The left side of a robot's forearm is open for wiring, from behind the wrist motor to the wrist joint. It needs a cover. Datum: the forearm's roll axis, with x measured forward from the elbow axis.

- Flat cast seat 41 mm from the middle plane, from x = 168 to about 560, where it ends in a round of about 45 mm radius about the wrist axis at x = 515.
- A foam seal on the seat, to be squeezed to 1 mm.
- M4 threads, 9 mm deep, at (x, z): (176, 0), (205, 40), (205, -47), (300, -49), (315, 40), (385, -45), (385, 39), (486, 39.5), (486, -39.5).
- Cables and their ties stand up to 53 mm from the middle plane near x = 444.
- The forearm is swung at speed, so keep it light.
- Coolant mist and dust, IP54; the cover comes off to reach the wrist's plugs.
- Yearly need: 60.

Light weight, a long curved shell and only 60 a year point to sintered PA12, painted.

The cover is about 390 mm long and bulges only some 17 mm from its rim. The bulge grows slightly toward the wrist, because that is where the cables lie on the seat. The wall is 2.5 mm at the rim and on the flat over the wrist, but about 1.8 mm on the rounded shoulder there. Toward the elbow it thins to about 1.9 mm on the flat and 1.5 mm on the shoulder, and under the recess in the tip it is little more than 1 mm, which can still be sintered. The inside lies about 55 mm from the middle plane at x = 444, just over the cable ties.

So long a rim would lift off its seal between a few screws, so all nine threads are used. Each screw has a 14 mm boss with an 8.5 mm well, and its head clamps 2 mm of nylon above the rim. A foot under each boss reaches 1 mm through the foam and rests on the casting, which fixes the squeeze however hard the screw is tightened. The holes are 5 mm: over this length a sintered part may come out a few tenths long or short.

The model, in CadQuery:

```python
"""A5 cable cover."""

import math
import cadquery as cq

FOREARM_L = 515
COVER_WALL = 2.5
SEAM_DEPTH = 0.8
TIP_SLOT_X, TIP_SLOT_W, TIP_SLOT_H = 549, 4, 26  # a recess in the tip of each forearm cover
GASKET_T = 1
LAND_D = 8.5
FOREARM_SEAT = 41
FOREARM_COVER_X = 168
FOREARM_OUTLINE = ((60, 0, 51), (270, 936, 1000), (FOREARM_L, 0, 52), (250, -945, 1000))
FOREARM_SIDE, FOREARM_FAN = ((0, 7), (6, 8.5), (12, 14), (16, 22), (17.5, 32)), -1000  # rise and inset at the wrist; x where the rise runs out

FOREARM_COVER_SPOTS = [(176, 0), (205, 40), (205, -47), (300, -49), (315, 40), (385, -45), (385, 39), (486, 39.5), (486, -39.5)]


def arcs_of(circles, inset=0):
    """Start, middle and end of the outline's arc on each circle; straight tangents join the arcs."""
    normals = []
    for (u0, v0, r0), (u1, v1, r1) in zip(circles, [*circles[1:], circles[0]]):
        normals.append(math.atan2(v1 - v0, u1 - u0) - math.acos((r0 - r1) / math.hypot(u1 - u0, v1 - v0)))
    arcs = []
    for k, (u, v, r) in enumerate(circles):
        turn = (normals[k] - normals[k - 1]) % math.tau
        arcs.append([(u + (r - inset) * math.cos(normals[k - 1] + f * turn), v + (r - inset) * math.sin(normals[k - 1] + f * turn)) for f in (0, 0.5, 1)])
    return arcs


def outline(plane, circles, inset=0):
    arcs = arcs_of(circles, inset)
    sketch = cq.Workplane(plane).moveTo(*arcs[-1][2])
    for start, middle, end in arcs:
        sketch = sketch.lineTo(*start).threePointArc(middle, end)
    return sketch.close().val()


def block(xs, ys, zs):
    size = [b - a for a, b in (xs, ys, zs)]
    return cq.Workplane("XY", origin=(xs[0], ys[0], zs[0])).box(*size, centered=False)


COVER_GRIP, COVER_BOSS_D = 2, 14
COVER_HOLE_D, COVER_SINK_D = 5, 8.5


def forearm_bulge(wall=0):
    """The right side of the forearm, beyond the cover's seat; it grows fuller toward the wrist."""
    sections = []
    for rise, inset in FOREARM_SIDE:
        fan = math.atan2(rise * (1 - wall / FOREARM_SIDE[-1][0]), FOREARM_L - FOREARM_FAN)
        c, s = math.cos(fan), math.sin(fan)
        plane = cq.Plane(
            origin=(FOREARM_FAN - FOREARM_FAN * c, -FOREARM_SEAT + FOREARM_FAN * s, 0),
            xDir=(c, -s, 0),
            normal=(-s, -c, 0),
        )
        sections.append(outline(plane, FOREARM_OUTLINE, inset + wall * (1 - rise / FOREARM_SIDE[-1][0])))
    return cq.Workplane(obj=cq.Solid.makeLoft(sections))


def make_a5_belt_cover():
    seam = cq.Workplane("XZ", origin=(0, -FOREARM_SEAT - GASKET_T, 0))
    bulge = forearm_bulge()

    bosses = seam.workplane(offset=-5).pushPoints(FOREARM_COVER_SPOTS).circle(COVER_BOSS_D / 2).extrude(65)
    room = (
        forearm_bulge(COVER_WALL)
        .intersect(block((FOREARM_COVER_X + 4, 600), (-70, 0), (-80, 80)))
        .cut(bosses)
    )

    recess = (
        seam.workplane(offset=COVER_GRIP)
        .center(TIP_SLOT_X, 0)
        .rect(TIP_SLOT_W, TIP_SLOT_H)
        .extrude(30 - COVER_GRIP)
        .edges("|Y")
        .fillet(1.5)
        .cut(bulge.translate((0, SEAM_DEPTH, 0)))
    )

    # Feet that reach through the foam seal, so that the screws clamp on the casting.
    lands = seam.workplane(offset=-GASKET_T).pushPoints(FOREARM_COVER_SPOTS).circle(LAND_D / 2).extrude(GASKET_T)

    # Sunk screw seats, COVER_GRIP above a cover's rim.
    depth = 60
    return (
        bulge.intersect(block((FOREARM_COVER_X + 0.5, 600), (-70, -FOREARM_SEAT - GASKET_T), (-80, 80)))
        .cut(room)
        .cut(recess)
        .union(lands)
        .copyWorkplane(seam.workplane(offset=depth))
        .pushPoints(FOREARM_COVER_SPOTS)
        .cboreHole(COVER_HOLE_D, COVER_SINK_D, depth - COVER_GRIP)
    )


result = make_a5_belt_cover().mirror("XZ")
```
